The operator's end of a palletizer's cabinet needs a cover that forms roof, console and end wall, 200 a year, indoors in card dust. Measured from the edge of the lift's cover and from the floor, it starts 15 mm under that cover at a roof height of 985 mm, ends within 745 mm on a deck at 150 mm, which has two M6 threads 710 mm out and 200 mm apart, and fits between side sheets 346 mm apart that will follow its profile; below 797 mm, side panels of a 350 mm wide cabinet wrap 15 mm round each end corner with a 6 mm seam. It carries a touchscreen of 222 x 280 mm with a body of 193 x 251 mm and M4 threads at ±104 and ±105 mm, which a standing operator reads and touches, five control heads near it, two lamps and two buttons on the roof, and a main switch on the end wall, all for 22 mm holes.

One strip of 2 mm DC01 sheet, laser-cut and bent three times, gives roof, slope, end wall and foot without a joint where dust could enter. DC01 bends cleanly and takes paint well.

The console slopes 20°, down to an end wall whose top is 835 mm above the floor, which turns the screen toward a standing operator. The slope is about 438 mm long. The screen ends 339 mm down it and the five heads sit at 395 mm, so the heads lie nearest to the operator and clear of the screen's frame. The knee at the roof has an inside radius of 60 mm.

The screen's opening is 194 x 252 mm. All ten control holes are 22.5 mm. The end wall's edges are cut back to ±154 mm up to a height of 803 mm, which leaves the 6 mm seam round the side panels. A 32 mm foot with two 6.6 mm holes takes the deck's screws.

CAD program (OpenSCAD, mm):

```openscad
// Console hood. x = 0 is the middle of the lift's cover, 225 mm inside its edge; z = 0 is the floor.

$fn = 96;

DECK_Z = 150;
SKIN = 2;
BEND_R = 2;
CAB_X = [-652, 957];
CAB_W = 350;
ROOF_Z = 985;
SEAM_Z = 800;
SEAM_W = 6;
CONSOLE_KNEE = 545;
CONSOLE_Z = 835;
CONSOLE_KNEE_R = 60;
CONSOLE_SLOPE = atan2(ROOF_Z - CONSOLE_Z, CAB_X[1] - CONSOLE_KNEE);
BAND_L = 450;
BAND_LAP = 15;
PANEL_WRAP = 15;
LAMP_X = 355;
CONFIRM_X = 430;
LAMP_Y = 110;
BUTTON_HOLE = 22.5;
// down the slope from the knee
SCREEN_AT = 228;
SCREEN_L = 222;
SCREEN_W = 280;
SCREEN_RIM = 14;
BUTTON_AT = 395;
BUTTON_Y = [-120, -60, 0, 60, 120];
ISOLATOR_Z = 712;
END_FOOT = 32;
END_SCREWS = [-100, 100];
CLEAR_M4 = 4.5;
CLEAR_M6 = 6.6;

HOOD_START = BAND_L / 2 - BAND_LAP;
HEADER_Z = SEAM_Z + SEAM_W / 2;
INNER_Y = CAB_W / 2 - SKIN;
END_Y = CAB_W / 2 - PANEL_WRAP - SEAM_W;

BEND_STEPS = 16;
EPS = 0.01;

function both(size) = [-size / 2, size / 2];
function polar(r, angle) = r * [cos(angle), sin(angle)];
function heading(a, b) = atan2(b[1] - a[1], b[0] - a[0]);

// An arc round the bend at p, where the heading turns left from a to b.
function bend(p, a, b, outer_r, r) =
    let (centre = p + polar(outer_r / cos((b - a) / 2), (a + b) / 2 + 90))
    [for (i = [0 : BEND_STEPS]) centre + polar(r, a + (b - a) * i / BEND_STEPS - 90)];

// One face of a bent sheet, depth below its outer face.
function face(line, t, radii, depth) =
    let (last = len(line) - 1)
    concat(
        [line[0] + polar(depth, heading(line[0], line[1]) + 90)],
        [for (i = [1 : last - 1])
            each bend(line[i], heading(line[i - 1], line[i]), heading(line[i], line[i + 1]),
                      radii[i - 1] + t, radii[i - 1] + t - depth)],
        [line[last] + polar(depth, heading(line[last - 1], line[last]) + 90)]
    );

// The section of a bent sheet: line is the outer face, the metal lies to its left, radii are the inside radii.
module folded(line, t, radii) {
    near = face(line, t, radii, 0);
    far = face(line, t, radii, t);
    polygon(concat(near, [for (i = [len(far) - 1 : -1 : 0]) far[i]]));
}

// A hole down from the origin.
module drill(d, depth) {
    translate([0, 0, -depth]) cylinder(d = d, h = depth);
}

// Places its children on the slope: x runs down from the knee, z points out.
module console() {
    translate([CONSOLE_KNEE, 0, ROOF_Z]) rotate([0, CONSOLE_SLOPE, 0]) children();
}

module sheet() {
    line = [
        [CAB_X[1] - END_FOOT, DECK_Z],
        [CAB_X[1], DECK_Z],
        [CAB_X[1], CONSOLE_Z],
        [CONSOLE_KNEE, ROOF_Z],
        [HOOD_START, ROOF_Z]
    ];
    rotate([90, 0, 0])
        linear_extrude(height = 2 * INNER_Y, center = true)
            folded(line, SKIN, [BEND_R, BEND_R, CONSOLE_KNEE_R]);
}

// the side panels wrap round these corners
module corner_notches() {
    for (side = [0, 1])
        mirror([0, side, 0])
            translate([CAB_X[1] - END_FOOT - EPS, END_Y, DECK_Z - EPS])
                cube([END_FOOT + 2 * EPS, INNER_Y - END_Y + EPS, HEADER_Z - DECK_Z + EPS]);
}

module screen_cut() {
    translate([SCREEN_AT, 0, 0]) {
        cube([SCREEN_L - 2 * SCREEN_RIM, SCREEN_W - 2 * SCREEN_RIM, 3 * SKIN], center = true);
        for (x = both(SCREEN_L - SCREEN_RIM), y = both(SCREEN_W - 70))
            translate([x, y, 1]) drill(CLEAR_M4, 2 * SKIN);
    }
}

module button_holes() {
    console()
        for (y = BUTTON_Y)
            translate([BUTTON_AT, y, 1]) drill(BUTTON_HOLE, 2 * SKIN);
    for (x = [LAMP_X, CONFIRM_X], y = [-LAMP_Y, LAMP_Y])
        translate([x, y, ROOF_Z + 1]) drill(BUTTON_HOLE, 2 * SKIN);
    // isolator
    translate([CAB_X[1] + 1, 0, ISOLATOR_Z])
        rotate([0, 90, 0]) drill(BUTTON_HOLE, 2 * SKIN);
}

module end_screws() {
    for (y = END_SCREWS)
        translate([CAB_X[1] - END_FOOT + 10, y, DECK_Z + SKIN + EPS])
            drill(CLEAR_M6, SKIN + 2 * EPS);
}

difference() {
    sheet();
    corner_notches();
    console() screen_cut();
    button_holes();
    end_screws();
}
```
